A toy rabbit's ears glow from a lamp at their root, and this is the front half of its right ear. Coordinates are millimetres to the rabbit's right of its midline, and up from the floor; the halves meet in the plane through the midline of the head. The ear rises from the head's skin at (16.7, 168.6), leaning 32° outward, and its rear half reaches z 220 and is 31 wide. That half has 1.6 mm holes, 2.5 deep, at (33.6, 215.8), (32.3, 206.5), (36.8, 192.7), (14, 185.8) and (28, 172.8). The head's wall is 2.2 thick, with a notch 9.3 wide that reaches 3.3 in front of the plane. A 3 mm lamp with a 3.8 mm flange lies along the ear's axis, its base 1 below the skin. The ear must stand a 90 N pull and 850 mm drops, and spread the light evenly. 200,000 a year.

Light has to get out and drops must not crack it, so it is clear polycarbonate, injection moulded in a polished tool and drawn forward. The half is a hollow shell 4.5 mm deep with walls of 1.3 to 1.8 mm.

The head holds it without screws. A neck 9 mm wide and 3.2 mm deep fills the notch, with the ear's shoulder outside the wall and a flange 13 mm wide and 4.6 mm deep inside. The neck has about 22 mm² left beside the lamp's flange, so even if this half took the whole 90 N, it would see 4.1 MPa.

Half the lamp's bed is in the neck, with a groove for its flange, so closing the ear traps the lamp. Five 1.5 mm pegs on posts find the rear half's holes. They are 0.1 mm loose there and only locate it, so the halves are solvent cemented on pegs and rim; that keeps the ear closed.

A bare shell would show the lamp as one bright spot. I sink a leaf 0.5 mm into the front and cover it with pimples 1.5 mm wide at a 2.2 mm pitch. They are 0.45 mm high, so they stay just below the ear's face.

The model, in FreeCAD:

```python
"""Right ear front. It lies at -x: here x runs to the rabbit's left, y to its back, and z up from the floor."""

import math
import FreeCAD as App
import Part
from FreeCAD import Vector

WALL = 2.2  # shells
DRAFT = 1.0
LEAD = 0.3
HEAD = ((0, 98), (14, 100), (24, 104.6), (32, 110.5), (36, 119), (36, 128), (33.8, 141), (29.8, 153), (23.2, 163.2), (12, 170.6), (0, 173))
LED_D, LED_FLANGE, LED_H, LED_LEADS = 3, 3.8, 5.16, 4
CLEAR_WALL, POST, POST_PEG, POST_PEG_L = 1.3, 3.6, 1.5, 2.2
EAR = ((17, 162.5), (22.8, 165.3), (30, 170.2), (36.4, 179.7), (39.7, 190.2), (40.6, 201.7), (39.6, 212), (37.4, 218.3), (33.8, 220), (29.6, 217.5), (24.7, 207.5), (18.9, 197.7), (13.1, 190.8), (10.1, 184.4), (9.9, 172.6), (11.5, 165))
EAR_CREST = ((18.3, 169.3), (21.5, 170.8), (26.5, 174.3), (31.7, 181.8), (34.4, 190.5), (35.3, 201), (34.9, 208.5), (34.2, 211.6), (33, 212.2), (31.5, 211), (28.2, 204.6), (22.8, 196), (18, 189.3), (15.5, 183), (15.3, 174.5), (16.3, 170.5))
EAR_LEAF = ((19.5, 171.5), (26, 175.8), (31, 182.6), (33.6, 191), (33.8, 199), (31.5, 203.5), (27.3, 200.6), (23, 194.8), (18.7, 188.3), (16.5, 180))
EAR_T, LEAF_DEEP, PIMPLE, PIMPLE_PITCH = 4.5, 0.5, 1.5, 2.2
EAR_BOSS, EAR_BOSS_D = (32.3, 206.5), 4.8  # the stouter post over the leaf
EAR_POSTS = ((33.6, 215.8), EAR_BOSS, (36.8, 192.7), (14, 185.8), (28, 172.8))
EAR_ROOT, EAR_LEAN, CROWN_BEND = (16.7, 168.6), 32, 30
EAR_NECK, EAR_FLANGE, EAR_FLANGE_AT, EAR_LAMP_AT = (9, 3.2), (13, 4.6), -3.6, -1  # width and half thickness
EAR_PLAY = 0.02  # the head's wall lies in the groove between an ear's shoulder and its flange

ORIGIN = Vector(0, 0, 0)


def rod(x, z, y0, y1, d, draft=0.0):
    """A boss, peg or hole along y, d across at y0, narrowing toward y1."""
    at, along, long = Vector(x, y0, z), Vector(0, y1 - y0, 0), abs(y1 - y0)
    if draft:
        return Part.makeCone(d / 2, d / 2 - long * math.tan(math.radians(draft)), long, at, along)
    return Part.makeCylinder(d / 2, long, at, along)


def peg(x, z, y0, y1, d, size=LEAD):
    """A rod whose free end, at y1, is chamfered."""
    solid = rod(x, z, y0, y1, d)
    return solid.makeChamfer(size, [e for e in solid.Edges if abs(e.CenterOfMass.y - y1) < 0.001])


def block(x0, x1, z0, z1, deep, draft=DRAFT):
    """A rib or pad of this size at y = 0, narrowing toward y = -deep."""
    lean = deep * math.tan(math.radians(draft))
    wedge = Part.makeWedge(x0, 0, z0, z0 + lean, x0 + lean, x1, deep, z1, z1 - lean, x1 - lean)
    return wedge.mirror(ORIGIN, Vector(0, 1, 0))


def one(shape):
    return max(shape.Solids, key=lambda s: s.Volume)


def chords(points):
    """The running length along the chords between these points."""
    run = [0.0]
    for a, b in zip(points, points[1:]):
        run.append(run[-1] + math.dist(a, b))
    return run


def pole_to_pole(points):
    """A cubic spline through these points, level at both ends, with end tangents of length 1."""
    run, spots = chords(points), [Vector(p[0], p[1], 0) for p in points]
    steps = [0.0] + [b - a for a, b in zip(run, run[1:])] + [0.0]
    poles = list(spots)
    poles[0] = spots[0] + Vector(steps[1] / 3, 0, 0)
    poles[-1] = spots[-1] + Vector(steps[-2] / 3, 0, 0)
    for _ in range(80):  # settles the inner poles
        for i in range(1, len(spots) - 1):
            a, b, c, d = steps[i - 1:i + 3]
            before, after = c * c / (a + b + c), b * b / (b + c + d)
            rest = spots[i] * (b + c) - poles[i - 1] * before - poles[i + 1] * after
            poles[i] = rest * (1 / (b + c - before - after))
    curve = Part.BSplineCurve()
    curve.buildFromPolesMultsKnots([spots[0]] + poles + [spots[-1]], [4] + [1] * (len(spots) - 2) + [4], run, False, 3)
    return curve


def meridian(profile, inset=0.0):
    """Points of an outer form's outline, so far below its skin."""
    line = pole_to_pole(profile)
    length = line.length()
    points = []
    for k in range(37):
        u = line.parameterAtDistance(length * (k / 36), line.FirstParameter) if k else line.FirstParameter
        p, t = line.value(u), line.getDN(u, 1).normalize()
        points.append((0 if k in (0, 36) else p.x - inset * t.y, p.y + inset * t.x))
    return points


def outline(profile, inset=0.0):
    return pole_to_pole(meridian(profile, inset)).toShape()


def front_form(profile, inset=0.0):
    """The front half of an outer form, so far below its skin."""
    points = meridian(profile, inset)
    line = pole_to_pole(points).toShape()
    axis = Part.makeLine(Vector(points[-1][0], points[-1][1], 0), Vector(points[0][0], points[0][1], 0))
    half = upright(Part.Face(Part.Wire([line, axis])))
    return half.revolve(ORIGIN, Vector(0, 0, -1), 180)


def seam_wire(profile, inset):
    line = outline(profile, inset)
    return Part.Wire([line, line.mirror(ORIGIN, Vector(1, 0, 0))])


def loop(points, knots):
    """A smooth closed curve through these points."""
    curve = Part.BSplineCurve()
    curve.interpolate(Points=points, PeriodicFlag=True, Parameters=knots)
    return curve


def ring(points, like, inset=0.0):
    """Points of the closed curve through these (counter-clockwise), two a span, so far inside it; paced as the curve like."""
    knots = chords(like + like[:1])
    curve = loop([Vector(p[0], p[1], 0) for p in points], knots)
    at = [a + (b - a) * f for a, b in zip(knots, knots[1:]) for f in (0, 0.5)]
    spots = []
    for u in at:
        p, t = curve.value(u), curve.getDN(u, 1).normalize()
        spots.append(Vector(p.x - inset * t.y, p.y + inset * t.x, 0))
    return spots, at + knots[-1:]


def closed(points, inset=0.0):
    """A face within a smooth closed curve."""
    spots, knots = ring(points, points, inset)
    return Part.Face(Part.Wire([loop(spots, knots).toShape()]))


def pillow(rim, crest, high, inset=0.0):
    """A dome lofted from its rim up to a flat crest, along z; with inset, the room inside it."""
    (low, knots), (top, _) = ring(rim, rim, inset), ring(crest, rim)
    end = math.radians(88)
    sections = []
    for k in range(9):
        t = math.radians(k * 88 / 8)
        up, inward = math.sin(t) / math.sin(end), (1 - math.cos(t)) / (1 - math.cos(end))
        inward = min(0.96 * inward + 0.04 * up, 1) if k < 8 else 1
        rise = (high - inset) * (up if k < 8 else 1) * (0.995 if k == 7 else 1)
        spots = [a + (b - a) * inward + Vector(0, 0, rise) for a, b in zip(low, top)]
        sections.append(Part.Wire([loop(spots, knots).toShape()]))
    return Part.makeLoft(sections, True, False, False, 8)


def upright(shape):
    """From a drawing in (x, z) that rises toward the viewer, into the product's frame."""
    return shape.rotated(ORIGIN, Vector(1, 0, 0), 90)


def at_ear_root(shape):
    place = App.Placement(Vector(EAR_ROOT[0], 0, EAR_ROOT[1]), App.Rotation(Vector(0, 1, 0), EAR_LEAN))
    return shape.transformed(place.toMatrix())


def lamp_room():
    """A 3 mm lamp lies in this, along z, held by its flange."""
    return [Part.makeCylinder(LED_D / 2 + 0.1, LED_H + LED_LEADS + 2, Vector(0, 0, -LED_LEADS - 1.5)), Part.makeCylinder(LED_FLANGE / 2 + 0.1, 1.2, Vector(0, 0, -0.1))]


def ear_front():
    """The front half of the left ear, lying at -y."""
    crown = at_ear_root(rod(0, -CROWN_BEND, 1, -8, 2 * (CROWN_BEND + CLEAR_WALL + 0.3), -DRAFT))
    skin = Part.makeLoft([seam_wire(HEAD, -out * math.tan(math.radians(DRAFT))).translated(Vector(0, 0, out)) for out in (-1, 8)], True, True)
    room = one(upright(pillow(EAR, EAR_CREST, EAR_T - LEAF_DEEP, CLEAR_WALL)).cut(crown))

    ear = upright(pillow(EAR, EAR_CREST, EAR_T))
    ear = ear.cut(upright(skin))  # its shoulder stands on the head
    neck = at_ear_root(block(-EAR_NECK[0] / 2, EAR_NECK[0] / 2, EAR_FLANGE_AT - 0.5, 0.8, EAR_NECK[1]))
    flange = at_ear_root(block(-EAR_FLANGE[0] / 2, EAR_FLANGE[0] / 2, EAR_FLANGE_AT - 2, 0, EAR_FLANGE[1]))
    flange = one(flange.common(front_form(HEAD, WALL + EAR_PLAY)))  # the flange follows the wall
    ear = ear.fuse(neck).fuse(flange).removeSplitter()

    posts = [rod(x, z, 1, -EAR_T, EAR_BOSS_D if (x, z) == EAR_BOSS else POST, -DRAFT) for x, z in EAR_POSTS]
    ear = ear.cut(one(room.cut(posts)))
    for s in lamp_room():
        ear = ear.cut(at_ear_root(s.translated(Vector(0, 0, EAR_LAMP_AT))))
    ear = ear.multiFuse([peg(x, z, 0, POST_PEG_L, POST_PEG) for x, z in EAR_POSTS])

    # the sunken leaf, with pimples that scatter the light
    floor, field = LEAF_DEEP - EAR_T, closed(EAR_LEAF, PIMPLE / 2 + 0.2)
    leaf = upright(closed(EAR_LEAF)).translated(Vector(0, floor, 0))
    ear = ear.cut(leaf.extrude(Vector(0, -EAR_T - 1 - floor, 0)))
    grid = [(EAR_LEAF[0][0] + (i + j % 2 / 2) * PIMPLE_PITCH, EAR_LEAF[0][1] + j * PIMPLE_PITCH * 0.866) for i in range(-2, 8) for j in range(18)]
    pimples = [rod(x, z, floor, floor - 0.45, PIMPLE, 42) for x, z in grid if field.distToShape(Part.Vertex(x, z, 0))[0] < 1e-6]
    return ear.multiFuse(pimples).removeSplitter()


result = ear_front().mirror(ORIGIN, Vector(1, 0, 0))
Part.show(result)
```
